An air cylinder sold from a catalogue needs a label that identifies it for as long as it is in use. It goes on a flat, hard-anodised aluminium face. Measured from the corner of that flat, the free field is 93 mm along the cylinder and 52 mm across, except for a small sealed hole 78 mm along and 43 mm across, which must stay visible. Expect dust, traces of grease and wiping with a rag. There is one on each unit, so 1,500 a year.

The label has to stay flat and survive wiping, with no load on it. Self-adhesive polyester film does that, and grease doesn't soak into it as it would into paper. The film is 0.1 mm thick, so its edge offers little for a rag to catch.

The outline is 47 x 31 mm. It fits the free field with room to spare and can sit at the near end, well short of the sealed hole. The corners have a 1.5 mm radius, because a sharp corner is where a label starts to peel. A plain outline like this needs only a steel-rule die.

The part in FreeCAD (millimetres):

```python
"""Label."""

import FreeCAD as App
import Part
from FreeCAD import Vector

LABEL_SIZE = (47, 31)
LABEL_T = 0.1
LABEL_R = 1.5

length, width = LABEL_SIZE
label = Part.makeBox(length, width, LABEL_T, Vector(-length / 2, -width / 2, 0))
corners = [
    e for e in label.Edges
    if abs(e.Vertexes[0].X - e.Vertexes[-1].X) < 1e-6
    and abs(e.Vertexes[0].Y - e.Vertexes[-1].Y) < 1e-6
]
label = label.makeFillet(LABEL_R, corners)

result = label
Part.show(result)
```
